The field for a balance's force coil comes from two equal magnets, one below and one above a steel pole plate 30 mm across and 8 mm thick. All three are threaded on a 5 mm centre pin, which ends 2 mm inside the upper magnet; a temperature probe 5 mm across fills the rest of that bore. The steel pot round them is 22.5 mm deep under its lid, and the coil's former, 31.4 mm inside, moves up and down round the plate and overlaps the lower magnet by 1 mm and the upper by 2.5 mm. The field sets the scale of a reading with 162,000 steps, so between 10 and 30 °C it should change little and in step with the probe. Production takes 4,000 magnets yearly.

Temperature decides the material. Samarium cobalt loses about 0.04% of its field per kelvin, and neodymium more than twice as much. Even 0.04% is 65 of the 162,000 steps, so the probe in the bore has to correct it, and a smaller drift leaves a smaller error.

The shape is a plain ring, pressed, sintered and ground all over, because this material is hard and brittle and a plain ring is easy to grind. The outside is 30 mm, flush with the pole plate, which leaves 0.7 mm of air to the moving former. The 5.2 mm bore slips over the pin and leaves a thin space for glue round the probe.

Each ring is 7 mm thick. Two of them and the plate make 22 mm, so 0.5 mm stays free below the lid and the lid never presses on the magnet. They are magnetised through their thickness and fitted with like poles toward the plate, which drives the flux outward through the coil.

The model, in FreeCAD:

```python
"""Magnet. The two magnets face the pole plate with like poles; the thermistor is glued in the bore of the upper one."""

import FreeCAD as App
import Part
from FreeCAD import Vector

MAGNET_D = 30
MAGNET_BORE = 5.2
MAGNET_H = 7

ring = Part.makeCylinder(MAGNET_D / 2, MAGNET_H)
bore = Part.makeCylinder(MAGNET_BORE / 2, MAGNET_H)

result = ring.cut(bore)
Part.show(result)
```
